This pinion sits on a small brushed motor and drives the first wheel of a side brush's gearbox at 4:1. The motor's knurled shaft is 2 mm across and ends 8 mm above its mounting face. The wheel is acetal, with 48 teeth of module 0.5 and a 20 degree pressure angle, shifted in by 0.3 module; its axis is 15 mm away and its teeth lie from 4 to 6.6 mm above the same face. The case's floor is at 2 mm and its cover at 14 mm. Speed is 9,000 rpm and a jam gives 0.002 N m. The line has no gauge for setting the height, and fits 200,000 a year.

A ratio of 4:1 against 48 teeth means 12 teeth. That few would be undercut at 20 degrees, so I shift the profile out by 0.3 module, which just avoids it and keeps the 15 mm centres, since the wheel is shifted in by as much.

The teeth run from 3.8 to 7.8 mm, past both sides of the wheel, so small height errors do not matter. I choose PA6 because the wheel is acetal, and unlike plastics wear each other less.

For the height I let the shaft do the gauging. The 1.96 mm bore ends under a cap 1 mm thick, and the pinion is pressed on until the cap meets the shaft's end. A 1.2 mm hole through the cap lets the air out, and a chamfer starts the shaft. Between bore and tooth root 1.5 mm of nylon remains to hold the press fit. The mould's gate is on the cap's end face.

CAD program (FreeCAD, mm):

```python
"""Brush pinion."""

import math
import FreeCAD as App
import Part
from FreeCAD import Vector

DRAFT = 0.6
LEAD_IN = 0.4                                         # chamfer at the mouth of a bore
SHIFT, THINNED = 0.3, 0.08
PINION = 12
FIRST = (0.5, 48)
BRUSH_MOTOR = (24.4, 18.4, 2, 8, 6, 1.2, 17, 2, 2.5)


def polar(r, angle):
    return Vector(r * math.cos(math.radians(angle)), r * math.sin(math.radians(angle)), 0)


def teeth(module, count, shift):
    """Involute teeth of 20 degrees, thinned for backlash; one tooth points along +x."""
    pressure = math.radians(20)
    base, tip, root = module * count / 2 * math.cos(pressure), module * (count / 2 + 1 + shift), module * (count / 2 - 1.25 + shift)
    involute = lambda angle: math.tan(angle) - angle
    half = lambda r: math.degrees((math.pi / 2 + 2 * shift * math.tan(pressure) - THINNED) / count + involute(pressure) - involute(math.acos(min(base / r, 1))))
    low = max(base, root)
    flank = (low, low + 0.42 * (tip - low), tip)
    pitch = 360 / count
    gap = [polar(root, half(low)), polar(root, pitch - half(low))]
    if low > root:
        gap = [polar(low, half(low)), *gap, polar(low, pitch - half(low))]
    tooth = [
        Part.Arc(*[polar(r, -half(r)) for r in flank]).toShape(),
        Part.LineSegment(polar(tip, -half(tip)), polar(tip, half(tip))).toShape(),
        Part.Arc(*[polar(r, half(r)) for r in reversed(flank)]).toShape(),
        *Part.makePolygon(gap).Edges,
    ]
    edges = [edge.rotated(Vector(0, 0, 0), Vector(0, 0, 1), k * pitch) for k in range(count) for edge in tooth]
    return Part.Face(Part.Wire(edges))


def boss(d, start, end):
    """A moulded boss, full size at start and narrowing by the draft."""
    height = end - start
    top = d / 2 - height * math.tan(math.radians(DRAFT))
    return Part.makeCone(d / 2, top, height, Vector(0, 0, start))


def hole(d, start, end):
    return Part.makeCylinder(d / 2, end - start, Vector(0, 0, start))


def mouth(d, face):
    """The cone that chamfers a bore of size d, which is entered along +z from the face."""
    return Part.makeCone(d / 2 + LEAD_IN, d / 2 - 0.1, LEAD_IN + 0.1, Vector(0, 0, face))


BRUSH_PLANE = 4
start = BRUSH_PLANE - 0.2
end = BRUSH_MOTOR[3] - 0.2
shaft_d, shaft_end = BRUSH_MOTOR[2:4]

pinion = teeth(FIRST[0], PINION, SHIFT).extrude(Vector(0, 0, end - start))
pinion.translate(Vector(0, 0, start))
pinion = pinion.fuse(boss(4.8, end, shaft_end + 1)).removeSplitter()
pinion = pinion.cut(hole(shaft_d - 0.04, start, shaft_end))
pinion = pinion.cut(hole(1.2, shaft_end, shaft_end + 1))
pinion = pinion.cut(mouth(shaft_d - 0.04, start))

result = pinion
Part.show(result)
```
